A plastic brake fluid reservoir plugs into an aluminium block, and this piece makes each joint tight.

- The block's port is 14 mm in diameter and 10 mm deep.
- The reservoir's nipple is 9 mm in diameter and reaches 9 mm into the port.
- Between the block and the reservoir's floor there is a gap of 4 mm, which screws elsewhere keep constant. The piece should steady the reservoir there.
- The fluid is DOT 4. The joint must hold when the system is evacuated and then filled under pressure.
- It is pushed into the port first, and the nipple is pushed in afterwards by hand.
- Temperatures run from -40 to 80 °C.

Each unit has three joints, which makes 900,000 pieces a year.

DOT 4 swells most common rubbers, so the material is EPDM, moulded in one piece.

The seal comes from squeeze on both sides. The plug is 14.5 mm outside for the 14 mm port, and its bore is 8.5 mm for the 9 mm nipple. Its wall of 3 mm is thus pressed into a gap of 2.5 mm, about 17%, which seals against both vacuum and filling pressure and can still be pushed together by hand.

The plug is 8.5 mm long, so it does not touch the bottom of the 10 mm port. Over the last 1.5 mm it tapers by 1 mm a side, to start easily in the port.

Outside the port, a flange 18 mm across and 4 mm thick fills the gap to the reservoir. It stops the grommet from being pushed in too far and gives the reservoir a soft seat. The shape has no undercut, so it comes off a plain core.

The model, in CadQuery:

```python
"""Grommet."""

import cadquery as cq

FEED_D = 14
TANK_GAP = 4
NIPPLE_D = 9

r, bore = FEED_D / 2 + 0.25, NIPPLE_D / 2 - 0.25
corner = 0.8

# A half section through (radius, z)
grommet = (
    cq.Workplane("XZ")
    .moveTo(bore, -TANK_GAP)
    .lineTo(9 - corner, -TANK_GAP)
    .tangentArcPoint((9, -TANK_GAP + corner), relative=False)
    .lineTo(9, 0)
    .lineTo(r, 0)
    .lineTo(r, 7)
    .lineTo(r - 1, 8.5)
    .lineTo(bore, 8.5)
    .close()
    .revolve(360, (0, 0, 0), (0, 1, 0))
)

result = grommet
```
